A robot's power button and a distance sensor sit side by side in its curved front door. Both need a flat seat, which this part provides.

- Datum: the centre of the door's opening, on its outer face. The opening is 110 x 38 mm with round ends.
- The door is 3 mm thick. Its outer face falls back 1.9 mm at 55 mm aside; its inner face lies 3 mm deep in the middle and 5.6 mm deep at 61 mm aside.
- Button: 30 mm left of centre, seen from the front. Thread M19, 14 mm long, rim 23 mm across and 1.5 mm thick, 3 mm nut behind.
- Sensor: 30 mm right of centre. Thread M16, 12 mm long, rim 19 mm across and 1.5 mm thick, 3 mm nut behind.
- The rims shouldn't stand out from the door.
- A finger presses with up to 30 N.
- It is seen by visitors, and wiped clean.
- 100 a year.

Flat in front and behind, yet curved where it meets the door: that suits sintered PA12, painted to match.

The middle is a round-ended block, 0.4 mm smaller than the opening all round. Its flat face lies 2.5 mm below the door's surface at the centre, so the 1.5 mm rims don't stand out. The block is 5.5 mm thick, well within the threads' reach, and its flat back seats both nuts square. The holes are 19.4 and 16.3 mm.

Behind the door a flange reaches 6 mm beyond the opening. It follows the inner face, so it is about 5 mm thick in the middle and 2.4 mm at the ends, and is bonded there. A press on the button pulls at this bond, but 30 N on some 1,700 mm² are only 0.02 MPa.

The model, in build123d:

```python
"""Sensor strip.

The origin is on the floor under the robot's middle, with z up and the front toward -Y.
The centre of the door's opening, on its outer face, is at (0, -147, 762).
"""

import math
from build123d import *

BODY = [(165, 253, 268, 2.5, 0, 0), (255, 253, 268, 2.5, 0, 0), (320, 250, 265, 2.5, 34, 21), (400, 242, 259, 2.45, 84, 52), (456, 235, 254, 2.4, 119, 74),
        (465, 232, 251, 2.4, 122, 76), (471, 227, 245, 2.4, 122, 76), (500, 200, 203, 2.55, 106, 67), (528, 179, 170, 2.8, 86, 56),
        (554, 170, 153, 2.95, 66, 44), (585, 168, 147, 3, 44, 31), (680, 168, 147, 3, 0, 0), (830, 168, 147, 3, 0, 0)]
COLUMN_ROW = BODY[-1]
FRONT, REAR = -1, 1
WALL = 3
DRAFT = math.tan(math.radians(1.5))  # the halves lean in from the side seam
BOND = 0.05
FAR = 700  # a cut that goes right through
STRIP_W, STRIP_H, STRIP_Z, PORT_X = 110, 38, 762, 30
SONAR_D = 16
STRIP_Y = (-144.5, -139)
BUTTON_D = 19


def spot(row, turn, side):
    """A point of a row, `turn` radians round from +X on that side; past the seam it runs straight on."""
    z, a, b, n, drop, slope, up = row
    c, s = math.cos(turn), math.sin(turn)
    r = 1 / abs(c) if s < 0 else (abs(c) ** n + abs(s) ** n) ** (-1 / n)
    u, v = r * c, r * s
    lean, fall = DRAFT * b * v, (slope + (drop - slope) * v) * v * (side == FRONT)
    return Vector((a - lean) * u, b * v * side, z - fall - lean * up * max(u * u, 1 - a / 120))


TURNS = [math.pi * k / 24 for k in range(-1, 26)]


def ring(points):
    """The closed outline through the points of one row."""
    return Wire([Edge.make_spline(points, parameters=list(range(len(points)))), Edge.make_line(points[-1], points[0])])


def outward(below, row, above, turn, side):
    along = spot(row, turn + 1e-4, side) - spot(row, turn - 1e-4, side)
    return along.cross(spot(above, turn, side) - spot(below, turn, side)).normalized() * side


def plan(row, wall):
    """The floor plan inside upright walls, both halves."""
    flat = (0, *row[1:4], 0, 0, 0)
    with BuildSketch() as s:
        add(Face(ring([spot(flat, t, REAR) - outward(flat, flat, (1, *flat[1:]), t, REAR) * wall for t in TURNS])))
        Rectangle(FAR, FAR, align=(Align.CENTER, Align.MIN), mode=Mode.INTERSECT)
        mirror(about=Plane.XZ)
    return s.sketch


UP = (0, 0, 1)
AHEAD = (0, -1, 0)
UNDER = (Align.CENTER, Align.CENTER, Align.MAX)


def facing(point, way):
    return Plane(point, z_dir=way).location


def drill(places, d, depth):
    with Locations(*places):
        Cylinder(d / 2, depth, align=UNDER, mode=Mode.SUBTRACT)


def upright(y):
    """For a plate that stands across the robot, its own z forward from y."""
    return Plane.XZ.offset(-y).location


def strip_outline(grow=0):
    with BuildSketch() as s:
        with Locations((0, STRIP_Z)):
            SlotOverall(STRIP_W + 2 * grow, STRIP_H + 2 * grow)
    return s.sketch


with BuildPart() as p:
    extrude(upright(STRIP_Y[1]) * strip_outline(6), 10, dir=AHEAD)
    extrude(plan(COLUMN_ROW, WALL + BOND), 2 * FAR, dir=UP, mode=Mode.INTERSECT)
    extrude(upright(STRIP_Y[1]) * strip_outline(-0.4), STRIP_Y[1] - STRIP_Y[0], dir=AHEAD)
    drill([facing((-PORT_X, STRIP_Y[0], STRIP_Z), AHEAD)], BUTTON_D + 0.4, 10)
    drill([facing((PORT_X, STRIP_Y[0], STRIP_Z), AHEAD)], SONAR_D + 0.3, 10)

result = p.part
```
